A tracked robot needs the last gear between each drive motor and its track wheel. The motor's pinion has 31 teeth of module 1.5 and is 10 mm wide; its axis lies 69.75 mm from the wheel's, and the reduction is 2:1. The gear sits on a 35 mm journal between two circlips 13.5 mm apart. From the inboard circlip's face, the pinion's teeth run from −1 to 9 mm, and a 5 × 5 × 12 key lies between 0.5 and 12.5 mm, standing 2 mm out of the journal. The wheel takes 11 N·m steadily and 22 N·m at peak, both ways, at 240 rpm inside a closed hull. Mass counts. Yearly need: 240.

Ratio and centre distance fix 62 teeth. At 22 N·m the tooth force is 22/0.0465 = 473 N. On a face 8 mm wide that bends the teeth at 473/(8 × 1.5 × 0.42) = 94 MPa, well within 42CrMo4 without case-hardening. The face is 2 mm narrower than the pinion's, so small axial errors don't cost contact.

The key is longer than the teeth are wide. A 46 mm boss therefore carries the bore on to 13.4 mm, which covers the key and leaves 0.1 mm between the circlips.

The blank is turned, the teeth hobbed and the keyway broached through. Nine 18 mm holes on a 64 mm circle take out about half of the web. They leave 3.9 mm spokes and 3.6 mm under the tooth roots. Blackening is enough inside the hull.

The model, in CadQuery:

```python
"""Track gear."""

import math
import cadquery as cq

LEAD_IN = 0.5
PLAY = 0.05
BEARING = (35, 55, 10)  # 6907
CLIP_SLOT = 1.6
HUB_BEARINGS = (-6, 23)
TRACK_MODULE = 1.5
TRACK_GEAR_TEETH = 62
TRACK_GEAR_AT = -21
TRACK_GEAR_W = 8
GEAR_WINDOW = 18
BACKLASH = 0.12


def polar(radius, angle):
    return radius * math.cos(math.radians(angle)), radius * math.sin(math.radians(angle))


def gear_face(module, teeth, backlash=BACKLASH, addendum=1, dedendum=1.25):
    """Involute teeth of 20 degrees, the first on the x axis."""
    pitch = module * teeth / 2
    base, tip, root = pitch * math.cos(math.radians(20)), pitch + addendum * module, pitch - dedendum * module
    roll = lambda r: math.tan(a := math.acos(base / r)) - a
    half = lambda r: math.degrees(math.pi / 2 / teeth - backlash / 2 / pitch + roll(pitch) - roll(r))
    flank = (root + tip) / 2
    face = cq.Workplane("XY").moveTo(*polar(root, -half(root)))
    for middle in (360 * k / teeth for k in range(teeth)):
        face = (
            face.threePointArc(polar(flank, middle - half(flank)), polar(tip, middle - half(tip)))
            .threePointArc(polar(tip, middle), polar(tip, middle + half(tip)))
            .threePointArc(polar(flank, middle + half(flank)), polar(root, middle + half(root)))
            .threePointArc(polar(root, middle + 180 / teeth), polar(root, middle + 360 / teeth - half(root)))
        )
    return face.close()


bore = BEARING[0] + PLAY
boss = HUB_BEARINGS[0] - CLIP_SLOT - TRACK_GEAR_AT
keyway = BEARING[0] / 2 + 2.3

gear = (
    gear_face(TRACK_MODULE, TRACK_GEAR_TEETH)
    .extrude(TRACK_GEAR_W)
    .union(cq.Workplane("XY").circle(46 / 2).extrude(boss))
    .cut(cq.Workplane("XY").circle(bore / 2).extrude(boss))
    .edges("%CIRCLE")
    .filter(lambda e: abs(e.radius() - bore / 2) < 0.001)
    .chamfer(LEAD_IN)
)

# A broached keyway on the +x side of the bore
gear = gear.cut(cq.Workplane("XY").box(keyway, 5, 2 * TRACK_GEAR_W, centered=(False, True, False)))

windows = (
    cq.Workplane("XY")
    .polarArray(64 / 2, 20, 360, 9, rotate=False)
    .circle(GEAR_WINDOW / 2)
    .extrude(TRACK_GEAR_W)
)

result = gear.cut(windows)
```
